- Takes the push and pull of an actuator's link and turns the vane spindle of a turbocharger.
- The spindle's axis is the datum. The spindle ends in a round tenon, 5.9 mm across and 2.5 mm long.
- The link's pin needs a 5 mm hole, 20 mm from the datum.
- The volute clamp must pass, so nothing may reach more than 30 mm from the datum.
- Link force is up to 100 N either way, held when the actuator stalls.
- It works in the open beside the hot turbine flange, up to 500 °C, with road spray.
- 20,000 a year.

This is a short flat lever with two holes, so I blank it from 2.5 mm stainless 304 sheet and tumble off the burrs. The thickness equals the tenon's length, which puts both ends flush for a weld.

The lever is 14 mm wide. That leaves 4 mm of metal on each side of the 6 mm tenon hole and 4.5 mm beside the link's hole. At the tenon hole, 100 N × 20 mm bends a section modulus of 75 mm³, which gives 27 MPa. That is well under the 92 MPa or so at which 304 yields at 500 °C.

It extends 7 mm past each hole's centre, so its far end lies 27 mm from the spindle's axis and clears the clamp. The corners are rounded to 6 mm.

CAD program (CadQuery, mm):

```python
"""Crank lever."""

import cadquery as cq

ARM_T = 2.5
ARM_W = 14
TENON_D = 6
LEVER_L = 20
LEVER_ROUND = 6
LINK_HOLE = 5

result = (
    cq.Workplane("XY")
    .center(LEVER_L / 2, 0)
    .rect(LEVER_L + ARM_W, ARM_W)
    .extrude(ARM_T)
    .edges("|Z")
    .fillet(LEVER_ROUND)
    .cut(cq.Workplane("XY").circle(TENON_D / 2).extrude(ARM_T))
    .cut(cq.Workplane("XY").center(LEVER_L, 0).circle(LINK_HOLE / 2).extrude(ARM_T))
)
```
